- Pushes twelve tube caps off their driver bits at once.
- Datum: middle of the row, at the bits' tips.
- Bits: 6.5 mm across, twelve at 9 mm pitch along y. They run through this piece.
- Caps: 8.5 mm across, each clinging with up to 10 N. The drive can push with 200 N at a stall.
- Two rods of 5 mm, tapped M3 at the lower end, at y = -62 and 62, end at z = 17 when raised, and move down 12 mm.
- The caps must be free at the end of that stroke.
- Room: a sensor bar at x = -10, and other pieces beyond y = -70 and 70.
- Disinfectant, and drops from the tubes.
- 150 a year.

The holes must pass a 6.5 mm bit and stop an 8.5 mm cap. At 7 mm they clear the bit by 0.25 all round and catch 0.75 of the cap's edge. Webs of 2 mm remain between them, too narrow to cut by laser at this thickness, so only the outline, 16 x 134 mm, is cut that way. The holes are drilled in a jig.

The plate hangs between two rods 124 apart. Twelve caps at 10 N don't stall the drive, but one that jams near the middle does, and takes all 200 N. That makes 6.2 N m, where the same load spread over the row would make 3.5. Beside a hole 9 mm of width are left: at 5 thick that is 37.5 mm³ and 165 MPa, under the yield of 304, which is about 210. At 4 thick it would be 260 MPa.

The jammed cap sets the plate's width of 16 mm. At 13 only 6 mm would be left beside a hole, 25 mm³ and 250 MPa, over the yield. At 16 the plate still clears the sensor bar by 2 mm.

Stainless bears the disinfectant. The underside ends level with the bits' tips, which frees the caps. Countersunk M3 screws keep it flat.

CAD program (FreeCAD, mm):

```python
"""Stripper plate, drawn raised. The bits' tips are at z = -58 here."""

import FreeCAD as App
import Part
from FreeCAD import Vector

UP = Vector(0, 0, 1)
CLEARANCE = {2: 2.4, 2.5: 2.9, 3: 3.4, 4: 4.5, 5: 5.5, 6: 6.6, 8: 9}


def grid(xs, ys, zs):
    return [Vector(x, y, z) for x in xs for y in ys for z in zs]


def about(middle, span):
    return middle - span / 2, middle + span / 2


SPINDLES = 12
ROW_PITCH = 9
ROW = [ROW_PITCH * (k - (SPINDLES - 1) / 2) for k in range(SPINDLES)]
BIT_D = 6.5
BIT_Z = (-58, -22)
STRIP_RANGE = (-12, 0)
STRIP_ROD_YS = about(0, 124)
STRIPPER_Z = (BIT_Z[0] - STRIP_RANGE[0], -41)  # at the end of its stroke the plate is level with the bits' tips
THICKNESS = STRIPPER_Z[1] - STRIPPER_Z[0]
SCREW_D = 3
SCREW_SEATS = grid([0], STRIP_ROD_YS, STRIPPER_Z[:1])


def block(x, y, z, r):
    """A block between the given limits, its edges along z rounded."""
    solid = Part.makeBox(x[1] - x[0], y[1] - y[0], z[1] - z[0], Vector(x[0], y[0], z[0]))
    edges = [e for e in solid.Edges if e.BoundBox.ZLength > (z[1] - z[0]) / 2]
    return solid.makeFillet(r, edges)


def rounds(d, points, way, length, end_d=None):
    """Cylinders, or cones, that start at the points."""
    if end_d is None:
        return [Part.makeCylinder(d / 2, length, p, way) for p in points]
    return [Part.makeCone(d / 2, end_d / 2, length, p, way) for p in points]


plate = block(about(0, 16), about(0, STRIP_ROD_YS[1] * 2 + 10), STRIPPER_Z, 3)  # wide enough for one jammed cap to stall the drive
plate = plate.cut(rounds(BIT_D + 0.5, grid([0], ROW, STRIPPER_Z[:1]), UP, THICKNESS))

# Clearance holes, countersunk for sunk heads
plate = plate.cut(rounds(CLEARANCE[SCREW_D], SCREW_SEATS, UP, THICKNESS))
plate = plate.cut(rounds(2.25 * SCREW_D, SCREW_SEATS, UP, 0.625 * SCREW_D, SCREW_D))

result = plate.removeSplitter()
Part.show(result)
```
